- Latch and release of a keg coupler's hand lever, squeezed by the fingers under the grip.
- Datum: its pivot pin, 2.95 mm; x forward along the trigger's floor, which rises 16° to the front with the lever latched; z up, square to the floor.
- Grip: pocket 18.2 mm wide; ceiling 6.1 mm above the pin, at 5° to x, to serve as stop both ways.
- Latch post: 8.2 mm thick, foot at z = −18.45, from x = −1.3 forwards. It pushes square to the floor, along −z, with 230 N. Stubs on the post, 13.8 mm across, pass inside the trigger.
- Lever up: two teeth, up to 6.9 mm either side of the middle, hold the trigger from below at x = 8.9, z = −20.
- Spring: 8 mm outside, 6.4 mm inside, at x = −24.5, from z = 8.5 down; 27 mm long at rest, pushing 8 N.
- Fingers press about 40 mm behind the pin.
- Wet, bare hands; 10,000 a year.

A folded channel gives two pivot ears, a floor for the fingers and a latch edge in one piece. At this volume a progressive die makes it from stainless 304 sheet.

The channel is 17.4 mm wide, 0.4 mm clear of the pocket each side, and 14.4 mm inside, which passes the stubs. Its floor lies 18.5 mm below the pin, where the spring is 27 mm long. A 9 mm slot in the floor's front takes the post and ends at x = 1, so 2.3 mm of floor catches under the foot. A squeeze of 11° draws that edge back 3.5 mm. Two corners on each wall meet the ceiling, one at rest and one squeezed.

I choose 1.5 mm sheet. Taking the 13 mm of floor ahead of the notches as a beam between the walls, 230 N bends it to roughly 140 MPa; 1.2 mm sheet would pass 200 MPa, about the yield of soft 304.

A dimple centres the spring.

Punching leaves burrs and sharp edges, and wet, bare fingers press on the floor's tail and close to the notches. So I have the trigger tumbled after the die, until the burrs are off and every edge has a radius of at least 0.2 mm. The model leaves this rounding out, and its comment calls for it. At 0.2 mm, 2.1 of the 2.3 mm of floor under the post's foot stays flat.

The model, in FreeCAD:

```python
"""Trigger. Tumbled after the die: burrs off and every edge rounded to at least 0.2, which isn't drawn."""

import FreeCAD as App
import Part
from FreeCAD import Vector
from math import cos, radians, sin, tan

LEVER_TILT = 11  # below level, latched
GRIP_TOP = 7.4
BRIDGE_T = 3.8
BRIDGE = GRIP_TOP - BRIDGE_T
PIVOT_Z = -2.5
PIVOT_EYE = 3.1
TRIGGER_TILT, SQUEEZE = 16, 11
SHEET, BEND_R, TRIGGER_W, TRIGGER_H = 1.5, 1.5, 17.4, 20
TAIL, TAIL_H, FRONT, NOTCH_X, NOTCH_L = -54.5, 9, 8, -15.4, 6.4
NOSE = 1
NOSE_W = 9
NOSE_R = 1.2
TOE, HEEL = 10.5, -17  # these corners meet the bridge in the grip at rest and when squeezed
SPRING_X = -24.5
DIMPLE_D, DIMPLE_H = 3, 1.5  # centres the spring
FLOOR = SHEET - TRIGGER_H


def trigger_wall():
    """(x, z) corners of a wall of the trigger, from the bend at its tail to the bend at its front."""
    rest = TRIGGER_TILT - LEVER_TILT
    under_bridge = lambda x, angle: (BRIDGE - PIVOT_Z - x * sin(radians(angle))) / cos(radians(angle))
    front = lambda z: FRONT + (z + TRIGGER_H) * tan(radians(TRIGGER_TILT))
    bend = FLOOR + BEND_R
    return [(TAIL, bend), (TAIL, TAIL_H - TRIGGER_H, 2), (HEEL - 9, -2.8, 2), (HEEL, under_bridge(HEEL, rest - SQUEEZE), 1),
            (TOE, under_bridge(TOE, rest), 1), (front(-3), -3, 2), (front(bend), bend)]


def bent_block(width, bottom, radius):
    """Block along X with its two long bottom edges rounded."""
    block = Part.makeBox(-2 * TAIL, width, 10 - bottom, Vector(TAIL, -width / 2, bottom))
    edges = [e for e in block.Edges if e.BoundBox.XLength > 1 and e.BoundBox.ZMax < bottom + 0.1]
    return block.makeFillet(radius, edges)


wall, side = trigger_wall(), TRIGGER_W / 2
front = wall[-1][0]

# Channel, cut to the outline of its walls
channel = bent_block(TRIGGER_W, -TRIGGER_H, BEND_R + SHEET)
inside = bent_block(TRIGGER_W - 2 * SHEET, FLOOR, BEND_R)
corners = [(TAIL, -TRIGGER_H), *[p[:2] for p in wall[1:]], (front, -TRIGGER_H), (TAIL, -TRIGGER_H)]
outline = Part.makePolygon([Vector(x, -side, z) for x, z in corners])
profile = Part.Face(outline).extrude(Vector(0, 2 * side, 0))
for x, z, radius in wall[1:-1]:
    corner = Vector(x, 0, z)
    edge = min(profile.Edges, key=lambda e: e.CenterOfMass.distanceToPoint(corner))
    profile = profile.makeFillet(radius, [edge])
pivot = Part.makeCylinder(PIVOT_EYE / 2, 2 * side, Vector(0, -side, 0), Vector(0, 1, 0))
trigger = channel.cut(inside).common(profile).cut(pivot)

# Gap for the post, and a notch through each bend
gap = Part.makeBox(front + 1 - NOSE, NOSE_W, SHEET + BEND_R, Vector(NOSE, -NOSE_W / 2, -TRIGGER_H))
gap = gap.makeFillet(NOSE_R, [e for e in gap.Edges if e.BoundBox.ZLength > 1 and e.BoundBox.XMax < NOSE + 0.1])
trigger = trigger.cut(gap)
for s in (1, -1):
    notch = Part.makeBox(
        NOTCH_L, 2 * (SHEET + BEND_R), SHEET + BEND_R,
        Vector(NOTCH_X - NOTCH_L / 2, s * side - (SHEET + BEND_R), -TRIGGER_H),
    )
    trigger = trigger.cut(notch)

# Dimple for the spring
dimple = Part.makeCone(DIMPLE_D / 2 + DIMPLE_H, DIMPLE_D / 2, DIMPLE_H)
trigger = trigger.fuse(dimple.translated(Vector(SPRING_X, 0, FLOOR)))
trigger = trigger.cut(dimple.translated(Vector(SPRING_X, 0, -TRIGGER_H)))

result = trigger.removeSplitter()
Part.show(result)
```
